Inside the sealed steel hull of a tracked robot, a battery of 240 × 304 × 176 mm and 24 kg must be kept from sliding on the floor. From the battery's middle the floor is flat for 135 mm lengthwise, and posts limit the room to 158 mm on either side. A 5 mm rubber pad lies under the battery, and another part presses it down from above, so only sideways forces count: allow its full weight, 235 N, in any direction. The battery is lowered in from above. The part itself is welded to the hull's floor, 4.76 mm mild steel. One is needed per robot, 150 a year.

A shallow pan does the job in one piece of sheet: 1.9 mm DC01, laser-cut, with four walls bent up and the corners welded. At 150 a year a press tool would not pay. Short welds along its lower edges hold the pan to the floor, so neither it nor the sealed hull needs screw holes.

The inside is 241 × 305 mm, half a millimetre of play all round, so the battery drops in but can't build up speed before it meets a wall. Outside it is 308.8 mm wide, which keeps 3.6 mm from the room limit on each side.

The walls are 40 mm high, floor sheet included. Above the pad they still hold the lowest 33 mm of the battery, enough to stop sliding, since something else stops it tipping.

If the whole 235 N acts at the top of a shorter wall, 36 mm above its 233 mm long bend, the sheet sees 235 × 36 / (233 × 1.9² / 6) = 60 MPa, even without help from the welded corners.

The part in CadQuery (millimetres):

```python
"""Battery tray."""

import cadquery as cq

T2 = 1.9
SIDES = (-1, 1)  # left, right
BATTERY = (240, 304, 176)


def folded(size, depth, t, r, plane):
    """The section of a bent strip: a floor with a wall bent up at each end."""
    a = size / 2
    return (
        cq.Workplane(plane)
        .moveTo(-a, depth)
        .lineTo(-a, r + t)
        .tangentArcPoint((r + t, -r - t))
        .lineTo(a - r - t, 0)
        .tangentArcPoint((r + t, r + t))
        .lineTo(a, depth)
        .lineTo(a - t, depth)
        .lineTo(a - t, r + t)
        .tangentArcPoint((-r, -r))
        .lineTo(-a + t + r, t)
        .tangentArcPoint((-r, r))
        .lineTo(-a + t, depth)
        .close()
    )


def pan_of_sheet(length, width, depth, t, r):
    """A floor with four walls bent up, which meet corner to corner. The corners and their reliefs are then welded shut"""
    pan = cq.Workplane("XY")
    for size, other, plane in ((length, width, "XZ"), (width, length, "YZ")):
        pan = pan.add(folded(size, depth, t, r, plane).extrude(other / 2 - r - 2 * t, both=True))
        low = r + 2 * t
        for s in SIDES:
            wall = (
                cq.Workplane(plane)
                .center(s * (size - t) / 2, (low + depth) / 2)
                .rect(t, depth - low)
                .extrude(other / 2 - t - 0.2, both=True)
            )
            pan = pan.add(wall)
    return pan.combine()


result = pan_of_sheet(BATTERY[0] + 2 * T2 + 1, BATTERY[1] + 2 * T2 + 1, 40, T2, 2)
```
